Four lengthwise members carry the deck of a toy robot car, one on each side of each row of gear motors. We need 20,000 a year.

Measured from the member's middle, along its length:
- Crosswise beams are pinned on top at ±16 and ±40 mm.
- On the two inner members, end frames are pinned on top at ±48 mm.
- Pins stand upright, suit 4.9 mm holes on an 8 mm grid, and have a 5.75 mm collar that sinks 0.75 mm into each part. Their lips, 5.25 mm across, snap out behind the hole's far edge 7.1 mm from the collar's middle, and the pin ends at 7.9 mm.

Room, from the line of the pins at mid-height:
- a motor's side face 4.05 mm to one side;
- the parts above begin 4.05 mm up;
- a turning axle collar 4.5 mm below the outer members.

The worst load is the car lifted by an end frame, 13 N at a ±48 mm pin, while its weight hangs on the beams at ±16 mm. All four positions take the same part, and children will reuse it elsewhere.

Pins at ±48 on an 8 mm grid give thirteen holes and a length of 103.8 mm. I put a hole at every step, so one part serves all four positions and any later model.

The section is 7.8 mm wide and 7.9 mm high, which stays inside the 4.05 mm limits to the motor and the deck. ABS is injection moulded with the parting at mid-height. Each hole is 4.9 mm there and widens by 0.6° a side toward both faces, so two plain mould halves form everything. The faces are sunk 0.85 mm to take pin collars on one side and the pins' lips on the other. Between the holes, pockets leave a 1.5 mm web and side walls of about 1.1 mm, so no thick lump sinks or slows the cycle.

The lift puts 13 N at 28 mm from the weakest section, between the holes at 16 and 24, or 364 N·mm. Its modulus is about 21 mm³, which gives 17 MPa, acceptable for a short jerk.

CAD program (CadQuery, mm):

```python
"""Keel beam, along x with its mid-height at z = 0. The origin is the first end hole; the member's middle is at x = 48."""

import cadquery as cq

GRID = 8
THICK, WIDE = 7.9, 7.8  # a beam, along and across its holes; the width leaves a rim that ABS fills
HOLE = 4.9
SINK = 0.85
RECESS, POCKET, TUBE_D, WEB = 5.9, 5.6, 6.9, 1.5  # a beam's sunk faces, and the pockets between its holes
DRAFT, FULL_DRAFT = 0.6, 1.2

count = 13

holes = [(k * GRID, 0) for k in range(count)]
length = (count - 1) * GRID
middle = length / 2

# the upper half, parted at z = 0
body = (
    cq.Workplane("XY", origin=(middle, 0, 0))
    .slot2D(length + WIDE, WIDE)
    .extrude(THICK / 2, taper=DRAFT)
)

recess = (
    cq.Workplane("XY", origin=(middle, 0, THICK / 2))
    .slot2D(length + RECESS, RECESS)
    .extrude(-SINK, taper=FULL_DRAFT)
)

# pockets between the tubes, which thicken towards the web
depth = (THICK - WEB) / 2 - SINK
tubes = (
    cq.Workplane("XY", origin=(0, 0, THICK / 2 - SINK))
    .pushPoints(holes)
    .circle(TUBE_D / 2)
    .extrude(-depth, taper=-FULL_DRAFT)
)
pockets = (
    cq.Workplane("XY", origin=(middle, 0, THICK / 2 - SINK))
    .rect(length, POCKET)
    .extrude(-depth, taper=FULL_DRAFT)
    .cut(tubes)
)

bores = (
    cq.Workplane("XY")
    .pushPoints(holes)
    .circle(HOLE / 2)
    .extrude(THICK / 2, taper=-DRAFT)
)

result = body.cut(recess).cut(pockets).cut(bores).mirror("XY", union=True)
```
